Please design the lower half of a disposable biopsy cassette, 5 million a year. It holds tissue in formalin, ethanol, xylene and wax (-20 to 65 °C), then backs the wax block. Fluids pass its floor; 0.3 mm fragments mustn't escape.

Datum: x from the middle, y from the front, z from the underside.
- Outside: 28.5 × 40 mm, with a 45° writing face in front and printer lugs at the upper rear corners, to y 40.9. Nothing else stands out behind.
- The lid rests at z 6 and carries 20 N. Its R0.7 studs stand on sprung wings, tips at x ±13.4 when free; they snap in from above and turn at y 10, z 4.3. Its nose sweeps R2.5 there.
- Lid rims reach x ±12.85, y 38.3, z 5.1. A U-shaped channel among them is free: x 2.4 to 3.7 each side, y 34.7 to 36.3 across.
- The lid's hook hangs behind y 40.2. Its barb, 2.6 wide, must catch at y 39.5, z 3.75.

Hot wax and xylene call for acetal, and the quantity for injection moulding. Walls 1.2 mm thick leave a chamber 26.1 mm wide. Its front wall is at y 7.3, 0.2 mm clear of the lid's nose.

The barb needs a window under a bar at z 3.9. Tissue would escape there, so a pocket 7 mm wide closes it off, its walls standing in the lid's free channel. Steel from below forms the window, so no slide is needed.

The studs sit in dimples 0.25 mm deep, which strip off the core; scoops above lead them in.

The floor is two layers of crossed strands with 0.26 mm square holes. Ridges in the two mould halves form them without fragile pins, and wax keys into the narrow crossings. Every second lower strand is 0.96 mm wide to feed the thin ones. Ribs stiffen the floor, and pads on them take the ejectors. The writing face is hollow underneath to keep its walls even, with vents for trapped air.

The model, in build123d:

```python
"""Base."""

from math import hypot, radians, tan
from build123d import *

WIDTH, LENGTH, HEIGHT = 28.5, 40.0, 6.0
WALL = 1.2
INNER_WALL = 0.9
DECK = 1.0  # thickness of deck and writing face
CORNER_R, EDGE_R, ROOT_R = 0.7, 0.3, 0.2
DRAFT, STEEP_DRAFT = 0.5, 3
PLAY = 0.2  # between lid and base: a moulded running fit, yet finer than the mesh
SLOPE, TOE = 45, 1.0  # writing face, and the land at its foot
LUG_W, LUG_L, LUG_H, LUG_R = 3.8, 0.9, 1.5, 0.8
VENT_W, VENT_L, VENT_XS, VENT_Y = 1.1, 0.7, (6.5, 8.5), 5.8
RIB_W, RIB_TOP, PAD_D, END_PAD_D, END_PAD_X = 1.1, 1.4, 2.7, 2.2, 12.2
POCKET_W, POCKET_Y, POST_D, POST_IN = 7.0, 35.2, 1.3, 0.55
RELIEF_L, RELIEF_W, RELIEF_H, RELIEF_Y = 2.6, 0.7, 0.5, 16.5
SCOOP_R, SCOOP_W, SCOOP_H = 2.3, 0.3, 1.0
WINDOW_W, LEDGE_Z = 4.0, 3.9  # catch window and the underside of its bar
STUD_R, DIMPLE = 0.7, 0.25  # pivot seats, shallow enough to strip off the core
HOLE, PITCH = 0.26, 0.62
FLOOR_PITCHES_X, FLOOR_PITCHES_Y, CROSSING_Z = (0.6, 1.22), (PITCH, PITCH), 0.75  # the floor's lower strands
STRAND_H = 0.25
FLOOR_COLUMNS, FLOOR_ROWS, FLOOR_X = 14, 11, 6.7
PLATE = 0.8
PANEL_Y = 17.8
BAY = 8.6  # from rib to rib, and from one field of mesh to the next
PIVOT_Y, PIVOT_Z = 10.0, 4.3
NOSE_R = HEIGHT + PLATE - PIVOT_Z
INNER_X, FRONT_Y, REAR_Y = WIDTH / 2 - WALL, PIVOT_Y - NOSE_R - PLAY, LENGTH - WALL
DIMPLE_X = INNER_X + DIMPLE - STUD_R
PANEL_YS = [PANEL_Y + BAY * k for k in range(3)]
RIB_YS = [y - BAY / 2 for y in PANEL_YS]
FLOOR_T = CROSSING_Z + STRAND_H
SHUT_OFF_Y = REAR_Y - LEDGE_Z * tan(radians(STEEP_DRAFT + DRAFT))
SIDES = (-1, 1)
FROM_FRONT = (Align.CENTER, Align.MIN)


def drafted(faces, z, height, angle):
    """Extrudes a sketch's faces from level z; the walls lean in by the angle as they leave that level."""
    neutral = Plane((0, 0, z), z_dir=(0, 0, height))
    prisms = [Solid.extrude(Pos(Z=z) * face, (0, 0, height)) for face in faces]
    return Compound([p.draft(p.faces().filter_by(Axis.Z, reverse=True), neutral, angle) for p in prisms])


def lines(count, middle, pitches):
    """The rows or columns of one field of mesh, about its middle; the two pitches take turns."""
    places = [k // 2 * sum(pitches) + k % 2 * pitches[0] for k in range(count)]
    return [middle + place - places[-1] / 2 for place in places]


def floor_fields():
    """The holes of four fields a side between the ribs, clear of the pads, the front wall and the pocket."""
    pads = [(x, y, d / 2) for y in RIB_YS for x, d in ((0, PAD_D), (END_PAD_X, END_PAD_D))]

    def free(x, y):
        on_pad = any(hypot(x - px, y - py) < r + PITCH * 2 / 3 for px, py, r in pads)
        in_pocket = x < POCKET_W / 2 + PITCH and y > POCKET_Y - PITCH
        return FRONT_Y + PITCH < y < REAR_Y - PITCH and not on_pad and not in_pocket

    xs = lines(FLOOR_COLUMNS, FLOOR_X, FLOOR_PITCHES_X)
    return [[(side * x, y) for x in xs for y in lines(FLOOR_ROWS, middle, FLOOR_PITCHES_Y) if free(x, y)]
            for middle in [PANEL_Y - BAY, *PANEL_YS] for side in SIDES]


def grooves(crosswise, depth):
    """One layer of the floor's mesh, from where they meet: a groove along each row, or each column, of its holes."""
    outlines = []
    for field in floor_fields():
        for line in sorted({place[crosswise] for place in field}):
            first, *_, last = [Vector(place) for place in field if place[crosswise] == line]
            groove = Face.make_rect((last - first).length + PITCH, HOLE)
            outlines.append(Pos((first + last) / 2) * Rot(Z=0 if crosswise else 90) * groove)
    return drafted(outlines, CROSSING_Z, depth, -STEEP_DRAFT)


def pocket_outline(play=0):
    """The outside of the pocket, with a post at each front corner."""
    with BuildSketch() as outline:
        with Locations((0, POCKET_Y - play)):
            Rectangle(POCKET_W + 2 * play, LENGTH - POCKET_Y, align=FROM_FRONT)
        with Locations([(side * (POCKET_W / 2 - POST_IN), POCKET_Y + POST_IN) for side in SIDES]):
            Circle(POST_D / 2 + play)
    return outline.sketch


def catch_window():
    """The recess under the catch bar; it is open below and breaks into the pocket."""
    with BuildSketch() as window:
        with Locations((0, SHUT_OFF_Y)):
            Rectangle(WINDOW_W, 2 * WALL, align=FROM_FRONT)
    return drafted(window.faces(), 0, LEDGE_Z, STEEP_DRAFT)


with BuildPart() as base:
    # body, with two rear lugs that are rounded underneath
    with BuildSketch(mode=Mode.PRIVATE) as body:
        RectangleRounded(WIDTH, LENGTH, CORNER_R, align=FROM_FRONT)
    add(drafted(body.faces(), HEIGHT, -HEIGHT, DRAFT))
    with BuildSketch(mode=Mode.PRIVATE) as lugs:
        with Locations([(side * (WIDTH - LUG_W) / 2, LENGTH - LUG_L / 2) for side in SIDES]):
            RectangleRounded(LUG_W, 3 * LUG_L, CORNER_R)
    add(drafted(lugs.faces(), HEIGHT, -LUG_H, DRAFT))
    with BuildSketch(Plane.YZ):
        with Locations((LENGTH + LUG_L - LUG_R, HEIGHT - LUG_H + LUG_R)):
            Rectangle(2 * LUG_R, 2 * LUG_R, align=(Align.MIN, Align.MAX))
            Circle(LUG_R, mode=Mode.SUBTRACT)
    extrude(amount=WIDTH, both=True, mode=Mode.SUBTRACT)

    # writing face; all outer edges are rounded but its crest
    writing_face = Plane((0, 0, TOE)).rotated((SLOPE, 0, 0))
    split(bisect_by=writing_face, keep=Keep.BOTTOM)
    slope, rim = base.faces().filter_by(lambda f: f.normal_at().Z > 0.5).sort_by(Axis.Z)
    fillet(slope.edges().sort_by(Axis.Y)[:-1] + rim.edges().sort_by(Axis.Y)[1:], EDGE_R)
    fillet(base.faces().sort_by(Axis.Z)[0].edges(), EDGE_R)

    # hollow under the writing face, open below
    with BuildPart(mode=Mode.SUBTRACT):
        with BuildSketch(mode=Mode.PRIVATE) as hollow:
            RectangleRounded(2 * INNER_X, FRONT_Y - INNER_WALL, EDGE_R, align=FROM_FRONT)
        add(drafted(hollow.faces(), HEIGHT - DECK, DECK - HEIGHT, -DRAFT))
        split(bisect_by=writing_face.offset(-DECK), keep=Keep.BOTTOM)

    # four air vents in the deck
    with BuildSketch(mode=Mode.PRIVATE) as vents:
        with Locations([(side * x, VENT_Y) for x in VENT_XS for side in SIDES]):
            Rectangle(VENT_W, VENT_L)
    add(drafted(vents.faces(), HEIGHT, -DECK, STEEP_DRAFT), mode=Mode.SUBTRACT)

    # chamber, less the pocket that walls the catch off from it
    with BuildPart(mode=Mode.SUBTRACT) as room:
        with BuildSketch(mode=Mode.PRIVATE) as chamber:
            with Locations((0, FRONT_Y)):
                Rectangle(2 * INNER_X, REAR_Y - FRONT_Y, align=FROM_FRONT)
        add(drafted(chamber.faces(), HEIGHT, FLOOR_T - HEIGHT, DRAFT))
        fillet(room.edges().filter_by_position(Axis.Z, 0, HEIGHT - DECK), ROOT_R)
        with BuildSketch(mode=Mode.PRIVATE) as pocket:
            add(pocket_outline())
            with Locations((0, POCKET_Y + INNER_WALL)):
                RectangleRounded(POCKET_W - 2 * INNER_WALL, LENGTH - POCKET_Y, ROOT_R, align=FROM_FRONT, mode=Mode.SUBTRACT)
        add(drafted(pocket.faces(), HEIGHT, -HEIGHT, -DRAFT), mode=Mode.SUBTRACT)

    # floor ribs, ejector pads and the pocket's floor
    with BuildSketch(mode=Mode.PRIVATE) as ribs:
        with Locations((0, FRONT_Y - INNER_WALL / 2)):
            Rectangle(RIB_W, REAR_Y - FRONT_Y, align=FROM_FRONT)
        with Locations([(0, y) for y in RIB_YS]):
            Rectangle(2 * END_PAD_X, RIB_W)
            Circle(PAD_D / 2)
            with GridLocations(2 * END_PAD_X, 0, 2, 1):
                Circle(END_PAD_D / 2)
        with Locations((0, POCKET_Y + INNER_WALL / 2)):
            Rectangle(POCKET_W - INNER_WALL, REAR_Y - POCKET_Y, align=FROM_FRONT)
    add(drafted(ribs.faces(), RIB_TOP, FLOOR_T - RIB_TOP, -STEEP_DRAFT))
    add(catch_window(), mode=Mode.SUBTRACT)

    # bevelled reliefs in the wall tops
    reliefs = [Plane((side * INNER_X, RELIEF_Y + BAY * k, HEIGHT), x_dir=(side, 0, 0), z_dir=(0, -side, 0))
               for side in SIDES for k in range(3)]
    with BuildSketch(*reliefs, Plane.YZ.shift_origin((0, REAR_Y, HEIGHT))):
        Polygon((RELIEF_W, 0), (-RELIEF_W, 0), (-RELIEF_W, -2 * RELIEF_H), align=None)
    extrude(amount=RELIEF_L / 2, both=True, mode=Mode.SUBTRACT)

    # scoops that lead the studs down to their dimples
    with Locations([(side * (INNER_X + SCOOP_W - SCOOP_R), PIVOT_Y, HEIGHT - SCOOP_H) for side in SIDES]):
        Cone(SCOOP_R - 2 * SCOOP_W, SCOOP_R, 2 * SCOOP_H, rotation=(0, 0, 90), mode=Mode.SUBTRACT)
    with Locations([(side * DIMPLE_X, PIVOT_Y, PIVOT_Z) for side in SIDES]):
        Sphere(STUD_R, rotation=(0, 0, 90), mode=Mode.SUBTRACT)

    # mesh: crosswise strands lie on lengthwise ones and leave square holes; the wax block sets round them
    add(grooves(True, STRAND_H), mode=Mode.SUBTRACT)
    add(grooves(False, -CROSSING_Z), mode=Mode.SUBTRACT)

result = base.part
```
